The disc joins an outer rotor's magnet ring to its shaft. It carries 2.2 N·m at peak and turns at 2,800 rpm, and the air gap is only 0.3 mm. Sizes in mm, z rearward.
- Shaft: seat of 8.02 from a collar face at z 24.1 to 28.8; a 1.5 cross pin, 12 long, at z 27.2.
- Steel ring: bore 64.6, outside 67, rear end at z 21.3, to be pressed on.
- Magnets: 28 in that ring, from radius 30.8 out, each 10.2° wide, rear ends at z 18.45. They need a stop and even spacing.
- In front of the disc: winding ends to z 20.2 within radius 29.3, and a fixed tube, 40 across, to z 23.6.
- Behind: a fixed boss at z 26.4, between radius 9 and 19; further in, a fixed hole of 15.4.
20,000 a year, no slides in the tool.

Spacing 28 magnets by jig would cost labour on every rotor, so the disc does it. It is die-cast in A380 with 28 fingers, each 1.3 mm wide and 2 mm long, which fit the 1.4 mm gaps between magnets. The magnets' ends stop on the rim at z 18.45.

The web has to pass over the fixed tube and still come down to the ring outside the windings. It is therefore flat in the middle, 1.8 mm thick from z 24.1 to 25.9, and a cone further out. That leaves 0.5 mm to the tube and 0.5 mm to the boss. The cone is also stiff against the magnets' side pull.

Rim, hub face and bore are turned in one chucking, because any offset shows in the 0.3 mm gap. The rim is 64.68 mm, a 0.08 mm press in the steel ring. The bore is 8.00 mm on the 8.02 mm seat, with a cross hole for the pin. Six windows of 6 mm let air through.

The part in CadQuery (millimetres):

```python
"""Rotor disc."""

import cadquery as cq

EDGE = 0.3
CORE_DRAFT = 2
CAST_R = 1
HUB_BORE = 8
HUB_END = 28.8
CROSS_PIN_D = 1.5
CROSS_PIN_Z = 27.2
STATOR_OD = 61
STATOR_Z = 6.5
SHEET_T, SHEETS = 0.35, 34
STACK = SHEET_T * SHEETS
STACK_MIDDLE = STATOR_Z + STACK / 2
POLES = 28
AIR_GAP = 0.3
MAGNET_T = 1.5
MAGNET_L = 12
MAGNET_ARC = 10.2
YOKE_ID = STATOR_OD + 2 * (AIR_GAP + MAGNET_T)
YOKE_OD = 67
YOKE_END = 21.3
DISC_Z = STACK_MIDDLE + MAGNET_L / 2  # the magnets stop on the disc's rim
DISC_PRESS, DISC_LEAD, DISC_END, DISC_RIM_ID = 0.08, 0.14, 22.5, 62
FINGER, FINGER_H = (1.2, 1.3), 2  # one between each two magnets
WEB_T, WEB_Z, WEB_FLAT_R, CONE_T = 1.8, 24.1, 21.5, 1.5
WINDOWS, WINDOW_D, WINDOW_R = 6, 6, 17.5  # for air, and for the gripper's pins
HUB_D, HUB_ROOT_D, HUB_SHOULDER = 14, 15, 26.4
BOSS_DRAFT = 3


def disc_section():
    """The rotor disc's section."""
    rim, flange, inner, hub, root, bore = (YOKE_ID + DISC_PRESS) / 2, YOKE_OD / 2, DISC_RIM_ID / 2, HUB_D / 2, HUB_ROOT_D / 2, HUB_BORE / 2
    top, lean = WEB_Z + WEB_T, 0.15
    web = [(WEB_FLAT_R, WEB_Z), (inner - lean, DISC_END - CONE_T), (inner, DISC_Z)]
    back = [(inner, DISC_END), (WEB_FLAT_R + 0.2, top), (root + 0.4, top), (root, HUB_SHOULDER)]
    points = [(bore + EDGE, WEB_Z), *web, (rim - DISC_LEAD, DISC_Z), (rim, DISC_Z + 2 * EDGE), (rim, YOKE_END), (flange, YOKE_END), (flange, DISC_END), *back,
              (hub, HUB_SHOULDER), (hub, HUB_END - EDGE), (hub - EDGE, HUB_END), (bore, HUB_END), (bore, WEB_Z + EDGE)]
    return (
        cq.Sketch()
        .polygon([*points, points[0]])
        .vertices(cq.selectors.NearestToPointSelector((*web[1], 0)))
        .fillet(CAST_R)
    )


def disc_casting():
    disc = cq.Workplane("XZ").placeSketch(disc_section()).revolve(360, (0, 0, 0), (0, 1, 0))
    windows = (
        cq.Workplane("XY", origin=(0, 0, WEB_Z + WEB_T))
        .polarArray(WINDOW_R, 0, 360, WINDOWS)
        .circle(WINDOW_D / 2)
        .extrude(-WEB_T, taper=-2 * BOSS_DRAFT)
    )
    fingers = (
        cq.Workplane("XY", origin=(0, 0, DISC_Z))
        .polarArray((DISC_RIM_ID + FINGER[0]) / 2, (MAGNET_ARC + 360 / POLES) / 2, 360, POLES)
        .rect(*FINGER)
        .extrude(-FINGER_H, taper=CORE_DRAFT)
    )
    return disc.cut(windows).union(fingers)


cross_pin_hole = (
    cq.Workplane("XZ", origin=(0, 0, CROSS_PIN_Z))
    .circle(CROSS_PIN_D / 2)
    .extrude(HUB_D, both=True)
)

result = disc_casting().cut(cross_pin_hole)
```
